Where the cord leaves a hand-held probe it gets bent all day and sometimes tugged with 40 N. This part protects it there and anchors it in the housing.

The cord is 3 mm across, has four cores and a shield, and mustn't bend tighter than a 12 mm radius. It leaves through a six-sided opening, 7.4 mm over corners, split across the middle between two shells. The wall there is 2 mm thick and its skin is a sphere of 23 mm radius; the cord leaves radially, 51° to one side of the probe's long axis. From there it should be led round, in the plane where the shells meet, until it points 32° to the other side of the axis, out of the way of the hand.

The cord must not twist in the housing, since its cores end in a small connector. Indoor use, 0 to 40 °C, 5,000 a year.

TPU is flexible and tough, and it can be moulded straight onto the cord, so there is no separate clamp to fit.

The cord turns 83° in all. The first 55° follow a 12 mm radius, the tightest it allows, and the other 28° a gentle 35 mm. The boot tapers from 9 to 6 mm, so it gets softer towards the free end. Six pairs of slots, 1 mm wide and turned by 90° from one pair to the next, let it flex both ways; they leave 0.6 mm of TPU round the cord. All of them open along the mould's pull.

At the housing a six-sided neck fills the opening and can't turn. Behind it a disc, 9 mm across and 1.8 mm thick, sits inside the wall. A 40 N tug presses on its 28 mm² shoulder with 1.4 MPa on average, once the soft disc has settled against the curved wall. The bond between TPU and cord has to be proved by a pull test.

The model, in CadQuery:

```python
"""Boot.

X is the probe's long axis and points to the rear, where the cord leaves; the shells meet in the XY plane.
The centre of the housing's sphere lies on X at BULB_X, not at the origin.
"""

import math

import cadquery as cq

WALL = 2
BULB_X = 128.5
BULB_R = 23
CORD_D = 3
BOOT_ANGLE, BOOT_NECK, BOOT_ROOT, BOOT_TIP = -51, 7.4, 9, 6
BOOT_BENDS = [(4 * CORD_D, 55), (35, 28)]  # radius and angle; data cable bends no tighter than four diameters
BOOT_SLOTS, BOOT_DIMPLES = [13.5 + 2.4 * k for k in range(6)], [4.5, 9.5]  # along the cord, from the housing
BOOT_PLANE = cq.Plane(
    origin=(BULB_X, 0, 0),
    xDir=(0, 0, 1),
    normal=(math.cos(math.radians(BOOT_ANGLE)), math.sin(math.radians(BOOT_ANGLE)), 0),
)


def rod(plane, d, start, end):
    return cq.Workplane(plane).workplane(offset=start).circle(d / 2).extrude(end - start)


def boot_neck(start, end):
    """Six-sided, so that the boot can't twist the cores."""
    return (
        cq.Workplane(BOOT_PLANE)
        .transformed(rotate=(0, 0, 90), offset=(0, 0, start))
        .polygon(6, BOOT_NECK)
        .extrude(end - start)
    )


def boot_line():
    """The cord's centre line through the boot, from the housing's skin outward."""
    start, heading = BOOT_PLANE.toWorldCoords((0, 0, BULB_R)), BOOT_ANGLE
    x, y = start.x, start.y
    line = cq.Workplane("XY").moveTo(x, y)
    for radius, angle in BOOT_BENDS:
        points = []
        for turn in (angle / 2, angle):
            chord = 2 * radius * math.sin(math.radians(turn / 2))
            direction = math.radians(heading + turn / 2)
            points.append((x + chord * math.cos(direction), y + chord * math.sin(direction)))
        line = line.threePointArc(*points)
        (x, y), heading = points[1], heading + angle
    return line.wire().val()


def boot_section(s):
    line = boot_line()
    t = s / line.Length()
    return cq.Plane(origin=line.positionAt(t), xDir=(0, 0, 1), normal=line.tangentAt(t))


def make_cord_end():
    """The length of cord that the boot is moulded on."""
    return (
        cq.Workplane(boot_section(0))
        .circle(CORD_D / 2)
        .sweep(boot_line())
        .union(rod(BOOT_PLANE, CORD_D, BULB_R - 6, BULB_R))
        .union(rod(boot_section(boot_line().Length()), CORD_D, 0, 1))
    )


length = boot_line().Length()
radius = lambda s: (BOOT_ROOT + (BOOT_TIP - BOOT_ROOT) * s / length) / 2
sections = [
    cq.Workplane(boot_section(k * length / 8)).circle(radius(k * length / 8)).val()
    for k in range(9)
]
boot = cq.Workplane(obj=cq.Solid.makeLoft(sections))
inside = BULB_R - WALL - 0.7  # the groove takes the shells' wall
boot = boot.union(rod(BOOT_PLANE, BOOT_ROOT, inside - 1.8, inside)).union(boot_neck(inside, BULB_R))
for k, s in enumerate(BOOT_SLOTS):
    x = CORD_D / 2 + 0.6 + 4 / 2
    boot = boot.cut(
        cq.Workplane(boot_section(s))
        .transformed(rotate=(0, 0, 90 * (k % 2 == 0)))
        .pushPoints([(x, 0), (-x, 0)])
        .box(4, 10, 1)
    )
for s in BOOT_DIMPLES:
    section = boot_section(s)
    across = cq.Plane(origin=section.origin, xDir=section.zDir, normal=section.xDir)
    for side in (-1, 1):
        boot = boot.cut(
            cq.Workplane(across)
            .workplane(offset=side * radius(s))
            .pushPoints([(0, -3.2 / 2), (0, 3.2 / 2)])
            .circle(0.65)
            .extrude(3.4 / 2, both=True)
        )
boot = boot.cut(make_cord_end())

result = boot
```
